In an electric lifting cylinder, the ball nut's thrust has to reach a rod outside. This part links them and slides out of the cylinder.

Measured along the axis from the ball nut's end face at its lowest position:

- Ball nut: 38 mm body, male thread M35 × 1.5, 12 mm long. The 20 mm screw stands out of it, up to 99 mm.
- Stroke: 82 mm.
- Cylinder barrel: 44 mm bore. Two proximity switches in its wall, at 0 and 104 mm, each have to see an edge of this part at one end of the stroke.
- Guide bush: 32.15 mm bore, from 108 to 134 mm. A 3 mm rubber ring on this part must come to within 1 mm of it at full stroke.
- Rod: M16, screwed in 23 mm, with a lock nut that must stay outside the bush.
- Thrust: 13.4 kN at peak.

20 a year.

Everything here is round and coaxial, so the tube is turned from C45 from both ends and blackened.

The 32 mm shank suits the guide bush. Its bore is 22 mm wide and 106 mm deep, which leaves 1 mm round the screw and 7 mm beyond its end. The section there bears 13.4 kN on 424 mm², which is 32 N/mm².

At the nut's end a 43 mm collar gives room for the M35 × 1.5 thread and clears the barrel by 0.5 mm all round. The switches set its length. They are 104 mm apart and the stroke is 82 mm, so a 22 mm collar shows its lower edge to one and its upper edge to the other. Its shoulder also carries the rubber ring, which stops 1 mm short of the bush.

The weakest place is the step from collar to shank. The recess for the M35 thread is 18 mm deep and wider than the shank, so only 4 mm of steel joins the two. There 13.4 kN on 402 mm² is 33 N/mm² in shear. The nut's body presses on the collar about 2 mm outside the shank, which adds up to 110 N/mm² in bending. Together that is about 130 N/mm², and C45 yields at over 300.

The tube is 150 mm long. Fully in, it still stands 16 mm out of the bush, so the lock nut stays clear. The M16 thread is 26 mm deep, for 23 mm of rod.

CAD program (OpenSCAD, mm):

```openscad
// Lift push tube.

$fn = 96;

PITCH = 2;  // M16
LEAD = 0.5;  // lead-in chamfers
PUSH_D = 32;
COLLAR_D = 43;
COLLAR_L = 22;

// lift
screw = 20;
nose = 35;
length = 150;
bore = 106;
rod = 16;

// Revolves corners [diameter, z] or [diameter, z, chamfer] about z.
module turned(profile) {
    n = len(profile);
    points = [for (c = profile) [c[0] / 2, c[1]]];
    corners = [
        for (k = [0 : n - 1])
            let (p = points[k], size = len(profile[k]) > 2 ? profile[k][2] : 0)
            each size > 0
                ? [for (q = [points[(k + n - 1) % n], points[(k + 1) % n]])
                    p + (q - p) / norm(q - p) * size]
                : [p]
    ];
    rotate_extrude() polygon(corners);
}

turned([
    [nose, 0],
    [COLLAR_D, 0, LEAD],
    [COLLAR_D, COLLAR_L, LEAD],
    [PUSH_D, COLLAR_L],
    [PUSH_D, length, 1],
    [rod, length],
    [rod, length - 26],
    [rod - PITCH, length - 26],
    [rod - PITCH, bore],
    [screw + 2, bore],
    [screw + 2, 18],
    [nose - 1.5, 18],
    [nose - 1.5, 15],
    [nose, 15]
]);
```
